The turning column of a wafer robot joins a turntable below to the arms' head above, with 296 mm between their seating faces. Each of the two has a spigot of 97.88 mm diameter, 4 mm high, and six M3 screws evenly spaced on a 104 mm circle. Two motors that fill a 93.1 mm circle are lowered into the column from above, and outside it turns and slides through a fixed ring of 111 mm bore without touching. With both arms out it carries 20 N m of bending, and the wafers are then 625 mm from its axis; 200 a year.

The column must be stiff and hollow. Drawn 6061 tube of 110 mm outside and 96 mm inside fits the room almost as it comes: 0.5 mm of running gap to the ring, and about 1.5 mm round the motors. Only the ends need machining.

Bending is small. The section has about 3.0 million mm⁴, so 20 N m over 296 mm tilts the head by 0.03 mrad, or 0.02 mm at a wafer 625 mm out. The tube is faced to length, since both faces set how upright the head stands.

Each end is bored to 98 mm for 5 mm, so that the spigot centres with 0.12 mm of play and does not touch bottom. That leaves a 6 mm wall, and the 104 mm screw circle runs in the middle of it. The M3 threads are tapped in a jig.

The model, in build123d:

```python
"""Lift tube."""

import math
from build123d import *

UP, DOWN = (0, 0, 1), (0, 0, -1)
CUT = Mode.SUBTRACT


def polar(r, angle, centre=(0, 0)):
    return (centre[0] + r * math.cos(math.radians(angle)), centre[1] + r * math.sin(math.radians(angle)))


def circle_of(count, diameter, first=0, centre=(0, 0)):
    return [polar(diameter / 2, first + 360 * k / count, centre) for k in range(count)]


THREAD = {2.5: (0.45, 2.05, 2.9, 5.2, 4.5, 2), 3: (0.5, 2.5, 3.4, 6.2, 5.5, 2.5), 4: (0.7, 3.3, 4.5, 7.8, 7, 3),
          5: (0.8, 4.2, 5.5, 9.5, 8.5, 4), 6: (1, 5, 6.6, 11, 10, 5), 8: (1.25, 6.8, 9, 14, 13, 6), 10: (1.25, 8.8, 11, 17.5, 16, 8)}
DRILL_POINT = 0.3             # height of a 118 deg point, in diameters
EDGE = 0.4
HEIGHT = 420
DECK_Z = 36
DECK_T = 22
DECK_TOP = DECK_Z + DECK_T
ROLLER_RING = (35, 95, 15)
ROLLER_SUNK = 2
TABLE_Z = DECK_TOP - ROLLER_SUNK + ROLLER_RING[2]
TABLE_H = 53
TUBE_D, TUBE_BORE, TUBE_Z, TUBE_SPIGOT = 110, 98, TABLE_Z + TABLE_H, 4
TUBE_STOCK_BORE, TUBE_L, TUBE_SCREWS = 96, HEIGHT - TUBE_Z, circle_of(6, 104)


def seat(point, way):
    """Where a drill or a screw enters, and the way it goes in."""
    return Location(Plane(point, z_dir=-Vector(way)))


def seats(points, z, way=DOWN):
    return [seat((x, y, z), way) for x, y in points]


def bore(places, *steps):
    """A stepped hole: (diameter, depth) from the mouth inward."""
    outline = [(0, 0, 0), *((d / 2, 0, -depth) for d, depth in steps)]
    if steps[-1][0]:
        outline.append((0, 0, -steps[-1][1]))
    cutter = Solid.revolve(Face(Wire.make_polygon(outline)), 360, Axis.Z)
    with Locations(*places):
        add(cutter, mode=CUT)


def tapped(places, size, engaged):
    """A blind thread for a screw that goes so far in."""
    pitch, core = THREAD[size][:2]
    thread, hole = engaged + 1.6 * pitch, engaged + 3.6 * pitch
    bore(places, (size, 0), (size, thread), (core, thread), (core, hole), (0, hole + DRILL_POINT * core))


def turned(*profile, edge=EDGE):
    """Revolves a section of (diameter, height) about z, with its outer corners chamfered."""
    points = [Vector(d / 2, z) for d, z in profile]
    around = list(zip(points[-1:] + points[:-1], points, points[1:] + points[:1]))
    sense = sum(b.cross(c).Z for _, b, c in around)
    outline = []
    for a, b, c in around:
        outer = edge and b.X > 0 and (b - a).cross(c - b).Z * sense > 0 and min((a - b).length, (c - b).length) > 2.6 * edge
        outline += [b + (a - b).normalized() * edge, b + (c - b).normalized() * edge] if outer else [b]
    with BuildSketch(Plane.XZ) as section:
        Polygon(*outline, align=None)
    revolve(section.sketch, Axis.Z)


seat_l = TUBE_SPIGOT + 1
with BuildPart() as tube:
    turned((TUBE_BORE, 0), (TUBE_D, 0), (TUBE_D, TUBE_L), (TUBE_BORE, TUBE_L), (TUBE_BORE, TUBE_L - seat_l),
           (TUBE_STOCK_BORE, TUBE_L - seat_l), (TUBE_STOCK_BORE, seat_l), (TUBE_BORE, seat_l))
    tapped(seats(TUBE_SCREWS, 0, UP) + seats(TUBE_SCREWS, TUBE_L), 3, 6.2)

result = tube.part
```
